- Lower cover of a small quadcopter: it closes the body, carries three circuit boards and holds both rear arm hinges.
- Datum: x across from the centreline, y aft, z up. The neighbours' seam is at z 20. The main frame ahead has half widths 24.6 at y -31 and 26.9 at y -0.5, the upper shell behind it 27.5 at y -0.5 and 25.5 at y 70; their walls are 1.1 mm.
- Bosses above, for 1.7 mm screws: (±19, -14), (±14, 63), (±26.6, 64).
- Hinge axes: (±33, 55), upright. The arm's underside is at z 12.5 and its eye has a 6.5 mm radius. A 2.97 mm pin reaches 3.5 mm lower, with a 6 x 0.6 mm clip under the arm. The upper shell holds the pin's head at z 26.
- Arms stop at 26° behind abeam and 108° forward of that, pressed on by up to 0.2 N m. Thrust is 1.6 N at 85 mm.
- Board undersides at z 10.3. Holes: (±15.5, 25.5 and 54.5), (11.5, -19), (-11.5, 5), (±8, 15).
- A 2 W transmitter sits at y -7, on a heat spreader that reaches from y -24 to 22, 15.4 to each side ahead of y -10 and 21.5 behind it, with its underside at z 8.4 and openings for the board posts and the camera; a camera looks down at (0, 15).
- 50,000 a year; dry outdoor use.

The cover has to be a light tray, a board carrier and a hinge bracket in one, so I mould it in ABS with 1.1 mm walls and a floor at z 4.5. Hollow lugs reach out around the hinges.

Each pin's tail presses into a 2.93 mm hole, 0.04 mm under its size, with a seat for the clip above. The lug's walls are the arm's stops at both ends of its swing. They lean 3 degrees, because the mould's halves shut on each other there, and a hollow wedge backs each open stop. A solid one would be about 4 mm thick beside 1.1 mm walls, so it would sink, hold voids and slow every shot. Each wedge is therefore a pocket, open at the top, between walls of 0.9 to 1.5 mm: the stop's, the lug's and one that ties the stop to the screw's well. The stop's 31 N (0.2 N m at 6.4 mm) bears near the tip, where the first two meet.

Boards stand on 3.8 mm posts that end at z 10.3. The screws that hold the cover enter from below through wells, so their heads sit inside the outline.

For the heat of the transmitter and the flight board there are 28 slots in the floor, 1.8 mm wide, and five inlets in the sloping front wall. The downward camera's window widens outward to about 7.5 mm, so that its edge stays out of view. Short tabs inside the seam line the shells up. The frame is narrower than the cover at the two front ones, which would overlap its walls by about 0.1 mm if they followed the cover's outline. So they follow the frame's, with less than 0.1 mm of play, and a short rib below the seam fills the slit between each of them and the cover's wall.

The model, in CadQuery:

```python
"""Belly."""

import math
import cadquery as cq

WALL = 1.1
DRAFT, PIN_DRAFT, SHUT_OFF = 1.0, 0.6, 3.0  # degrees; the last at edges along which the mould's halves shut on each other
TAIL_Y = 70
BELLY_SEAM_Z = 20
CHIN_Z = 34.5
BELLY_Z = 4.5
FLANK_Y = -0.5  # where the upper shell's flanks begin, behind the frame's
BOX_TOP = [(25.4, -36.5), (27.2, FLANK_Y)]  # the frame's flanks at CHIN_Z and, in the next row, at the seam
BOX_SEAM = [(24.6, -31), (26.9, FLANK_Y)]
BELLY_SEAM = [BOX_SEAM[0], (27.5, FLANK_Y), (25.5, TAIL_Y)]
BELLY_FLOOR = [(22.8, -25.5), (24.6, FLANK_Y), (22.6, TAIL_Y - 2)]
LUG = [(22, 34.6), (41.6, 45), (41, 62), (22, 70)]  # rear hinge lug, seen from above
LUG_UNDER_Z = 9.8
BELLY_INLETS = ((-8.8, -4.4, 0, 4.4, 8.8), 1.8, 8, 14.5)
TAB_T, TAB_H, TAB_PLAY = 0.9, 1.4, 0.08  # tabs that line the seams up
PILOT_D, CLEAR_D, BOSS_D, WELL_D, WELL_OUTER_D = 1.36, 2, 3.8, 3.7, 5.8
LUG_SCREW = (26.6, 64)
BELLY_SCREWS = [(19, -14), (14, 63)]
REAR_HINGE = (33, 55, 12.5)
REAR_OPEN = 26
REAR_FOLD = -108
EYE_R = 6.5
HINGE_PLAY = 0.2
STOP_GAP = 0.03
PIN_D = 2.97
PIN_PRESS = 0.04
PIN_TAIL = 3.5
E_CLIP_D = 6
E_CLIP_T = 0.6
LOWER_BOARD_Z = 10.3
FLIGHT_Y = 40
FLIGHT_HOLES = (15.5, 14.5)
VIDEO_Y = -7
VIDEO_HOLES = (11.5, 12)
FLOW_Y = 15
FLOW_HOLE_X = 8


def lean(height, degrees=DRAFT):
    return abs(height) * math.tan(math.radians(degrees))


def polar(r, degrees, centre=(0, 0)):
    return (centre[0] + r * math.cos(math.radians(degrees)), centre[1] + r * math.sin(math.radians(degrees)))


def symmetric(half):
    """A closed outline from its +x half, which runs toward +y."""
    return [*half, *((-x, y) for x, y in reversed(half))]


def pairs(*points):
    return [(side * x, y) for x, y in points for side in (1, -1)]


def corners(holes, y):
    return pairs((holes[0], y - holes[1]), (holes[0], y + holes[1]))


def diagonal(holes, y):
    return [(holes[0], y - holes[1]), (-holes[0], y + holes[1])]


def inset(points, by):
    """The outline with each side moved inward."""
    points = [cq.Vector(*p) for p in points]
    way = math.copysign(1, sum(a.cross(b).z for a, b in zip(points, points[1:] + points[:1])))
    moved = []
    for a, b, c in zip(points[-1:] + points[:-1], points, points[1:] + points[:1]):
        m, n = (cq.Vector(0, 0, way).cross(side.normalized()) for side in (b - a, c - b))
        moved.append((b + (m + n) * (by / (1 + m.dot(n)))).toTuple()[:2])
    return moved


def stack(*rings, radius=0.0):
    """A faceted solid through outlines at several heights, whose corners may be rounded."""
    wires = [cq.Wire.makePolygon([(x, y, z) for x, y in points], close=True) for points, z in rings]
    return cq.Solid.makeLoft([w.fillet2D(radius, w.Vertices()) if radius else w for w in wires], True)


def prism(points, z0, z1, draft=DRAFT):
    """The outline at z0, narrowing toward z1."""
    return stack((points, z0), (inset(points, lean(z1 - z0, draft)), z1))


def pad(x0, x1, y0, y1, z0, z1, draft=DRAFT):
    return prism([(x0, y0), (x1, y0), (x1, y1), (x0, y1)], z0, z1, draft)


def rib(a, b, thickness, z0, z1, draft=0.5):
    a, b = cq.Vector(*a), cq.Vector(*b)
    side = cq.Vector(0, 0, thickness / 2).cross((b - a).normalized())
    return prism([p.toTuple()[:2] for p in (a - side, b - side, b + side, a + side)], z0, z1, draft)


def post(at, d, z0, z1, draft=DRAFT):
    """A round post or core pin of diameter d at z0, narrowing toward z1."""
    start, way = cq.Vector(at[0], at[1], z0), cq.Vector(0, 0, math.copysign(1, z1 - z0))
    if draft == 0:
        return cq.Solid.makeCylinder(d / 2, abs(z1 - z0), start, way)
    return cq.Solid.makeCone(d / 2, d / 2 - lean(z1 - z0, draft), abs(z1 - z0), start, way)


def turned(profile, at=(0, 0)):
    """A solid of revolution about an upright axis, from points (r, z)."""
    solid = cq.Workplane("XZ").polyline(profile).close().revolve(360, (0, 0, 0), (0, 1, 0))
    return solid.translate((at[0], at[1], 0)).val()


def pilot(at, mouth, end, lead=0.2):
    """A cored hole with a lead-in at its mouth."""
    way, r = math.copysign(1, end - mouth), PILOT_D / 2
    return turned([(0, mouth - way * 0.1), (r + lead + 0.1, mouth - way * 0.1), (r, mouth + way * lead), (r - lean(end - mouth, PIN_DRAFT), end), (0, end)], at)


def pin_socket(hinge):
    """The seat of a hinge's clip, and the undrafted hole that grips the pin's tail."""
    seat, end, r, room = hinge[2] - E_CLIP_T, hinge[2] - PIN_TAIL - 0.1, (PIN_D - PIN_PRESS) / 2, E_CLIP_D / 2 + 0.3
    return turned([(0, hinge[2]), (room, hinge[2]), (room, seat), (r + 0.3, seat), (r, seat - 0.3), (r, end), (0, end)], hinge)


def well(at, seat, mouth):
    """The room for a screw's head and the driver, and its clearance hole."""
    way = math.copysign(1, seat - mouth)
    return [post(at, WELL_D, seat, mouth, -PIN_DRAFT), post(at, CLEAR_D, seat - way * 0.5, seat + way * 2.5, 0)]


def both(*solids):
    return [*solids, *(s.mirror("YZ") for s in solids)]


def group(solids):
    """Several solids on one workplane, to be added or cut together."""
    return cq.Workplane("XY").newObject(solids)


def on_arm(hinge, heading, along, across):
    return polar(across, heading + 90, polar(along, heading, hinge))


def bulkhead_y(z):
    """The belly's front and the frame's front wall above it lie in one sloping plane."""
    return BOX_SEAM[0][1] + (BOX_TOP[0][1] - BOX_SEAM[0][1]) * (z - BELLY_SEAM_Z) / (CHIN_Z - BELLY_SEAM_Z)


def air_slots(row, wall_y):
    """Slots through a sloping wall, whose outer face lies at wall_y(z)."""
    places, width, z0, z1 = row
    y0, y1 = sorted((wall_y(z0), wall_y(z1)))
    return [pad(x - width / 2, x + width / 2, y0 - 2, y1 + 2, z0, z1, 0) for x in places]


def swing_room(hinge, heading, fold, z1, gap):
    """What an arm's root sweeps, with a gap at both ends of its way."""
    way, shut, z0 = math.copysign(1, fold), heading + fold, hinge[2] - HINGE_PLAY

    def ring(z):
        aside = way * (EYE_R + gap + lean(z - z0, SHUT_OFF))
        far = 36 + lean(z - z0, SHUT_OFF)
        return [hinge[:2], on_arm(hinge, heading, 0, -aside), on_arm(hinge, heading, far, -aside), polar(1.4 * far, heading + fold / 2, hinge), on_arm(hinge, shut, far, aside), on_arm(hinge, shut, 0, aside)], z
    return [stack(ring(z0), ring(z1)), post(hinge, 2 * EYE_R + 0.8, z0, z1, -0.5)]


def rear_swing_rooms():
    """Their straight sides are the rear arms' stops."""
    return both(*swing_room(REAR_HINGE, REAR_OPEN, REAR_FOLD, BELLY_SEAM_Z + 1, STOP_GAP))


def lower_lug(wall=0.0):
    plan = inset(LUG, wall)
    under = [plan[0], (plan[1][0] - 15, plan[1][1] - 3), (plan[2][0] - 15, plan[2][1] + 1), plan[3]]
    reach = lambda ring, dy: [(18 - wall, ring[0][1] + dy - 2), *ring[1:3], (18 - wall, ring[3][1] - dy)]
    return stack((reach(inset(plan, -0.1), 0), BELLY_SEAM_Z + (wall > 0)), (reach(inset(plan, 0.15), 0), LUG_UNDER_Z + wall * 0.8), (reach(under, 3), BELLY_Z + 1 + wall), radius=2.4 - wall)


def belly_body(wall=0.0):
    seam, floor = inset(symmetric(BELLY_SEAM), wall), inset(symmetric(BELLY_FLOOR), wall)
    return stack((inset(floor, 1 - wall * 0.4), BELLY_Z + wall), (floor, BELLY_Z + 1 + wall * 0.6), (seam, BELLY_SEAM_Z + (wall > 0)))


def seam_tab(a, b, z0, seam):
    """From a to b along the inside of a wall that lies to the right: it rises past the seam, and ends in a lead-in."""
    a, b = cq.Vector(*a), cq.Vector(*b)
    out = (b - a).normalized().cross(cq.Vector(0, 0, 1))
    ring = lambda outer, inner, end: [p.toTuple()[:2] for p in (a + out * outer + (b - a) * end, b + out * outer - (b - a) * end, b + out * inner - (b - a) * end, a + out * inner + (b - a) * end)]
    back = -TAB_PLAY - TAB_T
    return stack((ring(-TAB_PLAY + 0.1, back - 0.1, 0), z0), (ring(-TAB_PLAY, back, 0.03), seam + TAB_H - 0.5), (ring(-TAB_PLAY - 0.3, back + 0.02, 0.05), seam + TAB_H))


def lower_board_posts():
    return [*corners(FLIGHT_HOLES, FLIGHT_Y), *diagonal(VIDEO_HOLES, VIDEO_Y), *pairs((FLOW_HOLE_X, FLOW_Y))]


def belly_vents():
    """Under the heat spreader and the flight board"""
    rows = [(range(-2, 3), y, length) for y, length in ((VIDEO_Y - 6, 10), (VIDEO_Y + 6, 10), (FLIGHT_Y - 7, 12), (FLIGHT_Y + 7, 12))]
    rows += [((-4, -3, 3, 4), VIDEO_Y, 16), ((-5, -4, 4, 5), FLOW_Y, 12)]
    return [
        cq.Workplane("XY", origin=(0, 0, BELLY_Z - 1))
        .pushPoints([(k * 3.4, y) for k in columns])
        .box(1.8, length, 3, centered=(True, True, False))
        .edges("|Z")
        .fillet(0.8)
        .val()
        for columns, y, length in rows
    ]


def belly_tabs():
    """Inside the frame's and the upper shell's flanks. The frame is the narrower: a rib fills the slit between its tab and the cover's wall."""
    frame, cover = (inset(symmetric(seam), WALL) for seam in (BOX_SEAM, BELLY_SEAM))
    along = lambda inner, k, t: tuple(a + t * (b - a) for a, b in zip(inner[k], inner[k + 1]))
    room = belly_body(WALL / 2).fuse(pad(-40, 40, -40, 80, BELLY_SEAM_Z - 0.5, 30, 0)).clean()
    places = ((frame, 0, 0.15, 0.3), (cover, 1, 0.04, 0.1), (cover, 1, 0.33, 0.39))
    tabs = [seam_tab(along(inner, k, t0), along(inner, k, t1), BELLY_SEAM_Z - 9, BELLY_SEAM_Z).intersect(room) for inner, k, t0, t1 in places]
    return both(*tabs, rib(along(cover, 0, 0.13), along(cover, 0, 0.3), 0.8, BELLY_SEAM_Z, BELLY_SEAM_Z - 3, -0.5))


seat, floor = REAR_HINGE[2] - E_CLIP_T, BELLY_Z + WALL
lug_room = lower_lug(WALL / 2)

belly = (
    cq.Workplane(obj=belly_body())
    .union(group(both(lower_lug())))
    .cut(group([belly_body(WALL), *both(lower_lug(WALL))]))
)

# Screw wells, the hollow wedges that stop the open arms, hinge seats, board posts, vents and the flow camera's window
belly = belly.union(group(both(post(LUG_SCREW, WELL_OUTER_D, BELLY_SEAM_Z, BELLY_Z, -PIN_DRAFT).intersect(lug_room))))
belly = belly.union(group(both(rib(LUG_SCREW, (LUG_SCREW[0] + 1.25, LUG_SCREW[1] + 2.95), 3.4, BELLY_SEAM_Z - 0.5, LUG_UNDER_Z + 0.5, -0.5))))

# Each wedge is the stop's wall, a tie from there to the screw's well, and the lug's own wall
start, tie, end = (on_arm(REAR_HINGE, REAR_OPEN, along, EYE_R + 0.65) for along in (0.2, 0.8, 11))
wedge = [rib(a, b, thickness, BELLY_SEAM_Z - 0.3, BELLY_Z, -0.5) for a, b, thickness in ((start, end, 1.3), (LUG_SCREW, tie, WALL))]
belly = belly.union(group(both(*(side.intersect(lug_room) for side in wedge))))
belly = belly.cut(group(rear_swing_rooms()))

hinge_seats = both(post(REAR_HINGE, E_CLIP_D, seat, BELLY_Z, -DRAFT).intersect(lug_room))
belly = (
    belly.union(group([*hinge_seats, *belly_tabs()]))
    .union(group([post(at, WELL_OUTER_D, BELLY_SEAM_Z, floor - 0.5, -PIN_DRAFT) for at in pairs(*BELLY_SCREWS)]))
    .union(group([post(at, BOSS_D, LOWER_BOARD_Z, floor - 0.5, -DRAFT) for at in lower_board_posts()]))
    .cut(group([hole for at in pairs(LUG_SCREW, *BELLY_SCREWS) for hole in well(at, BELLY_SEAM_Z - WALL, BELLY_Z - 1)]))
    .cut(group([pilot(at, LOWER_BOARD_Z, floor) for at in lower_board_posts()]))
    .cut(group(both(pin_socket(REAR_HINGE))))
    .cut(group([*belly_vents(), *air_slots(BELLY_INLETS, bulkhead_y), post((0, FLOW_Y), 8, BELLY_Z - 0.5, floor + 0.5, 25)]))
)

result = belly
```
